A soft spring tube pushes against the blind end of a drilled steel shaft in a prosthetic foot. It needs a seat there that keeps it on the axis.

The shaft's bore is 17.5 mm and ends in the drill's 118 degree cone. The tube is polyurethane, 14 mm outside and 4.2 mm inside. It presses with 0.7 kN at rest and 1.8 kN at full stroke, and is never unloaded. A fixed steel pin of 4 mm runs up inside the tube; at full stroke its end comes 3.6 mm past the tube's upper face.

The seat is pushed up the bore on top of the tube, out of the fitter's sight, from an open end 92 mm below the cone. It lives in grease. 1,500 a year.

Nobody can see this piece go home, so its shape has to find the way. The upper side is a cone that matches the 118 degree drill point, with a flat tip 7 mm across. It leads the tube into the bore and then centres itself in the cone. The rim is 17.2 mm across, 0.3 mm under the bore.

On the lower side a cup, 14.25 mm across and 1.5 mm deep, holds the end of the tube on the axis.

A 4.5 mm hole runs right through, so that the pin can enter at full stroke without striking anything.

The tube's end face is 140 mm², so 1.8 kN is 13 MPa. Acetal takes that easily, does not mind grease and will not scratch the shaft's bore. Every face is round, so it is turned from rod: cone, hole and parting-off first, then the cup from the other side.

The part in CadQuery (millimetres):

```python
"""Shim."""

from math import radians, tan
import cadquery as cq

DRILL_POINT = 118
POINT_SLOPE = tan(radians(90 - DRILL_POINT / 2))
SHIM_D, SHIM_T, SHIM_TIP_D, SHIM_BORE, SHIM_CUP_D, SHIM_CUP_H = 17.2, 2, 7, 4.5, 14.25, 1.5  # centres the tube's upper end


def shim_side():
    """The shim's outline from its tip to its rim: a cone for the shaft's bore, over a cup for the tube."""
    return [(SHIM_TIP_D / 2, SHIM_T + POINT_SLOPE * (SHIM_D - SHIM_TIP_D) / 2), (SHIM_D / 2, SHIM_T), (SHIM_D / 2, -SHIM_CUP_H)]


shim = (
    cq.Workplane("XZ")
    .polyline([(SHIM_BORE / 2, 0), (SHIM_BORE / 2, shim_side()[0][1]), *shim_side(), (SHIM_CUP_D / 2, -SHIM_CUP_H), (SHIM_CUP_D / 2, 0)])
    .close()
    .revolve(360, (0, 0), (0, 1))
)

result = shim
```
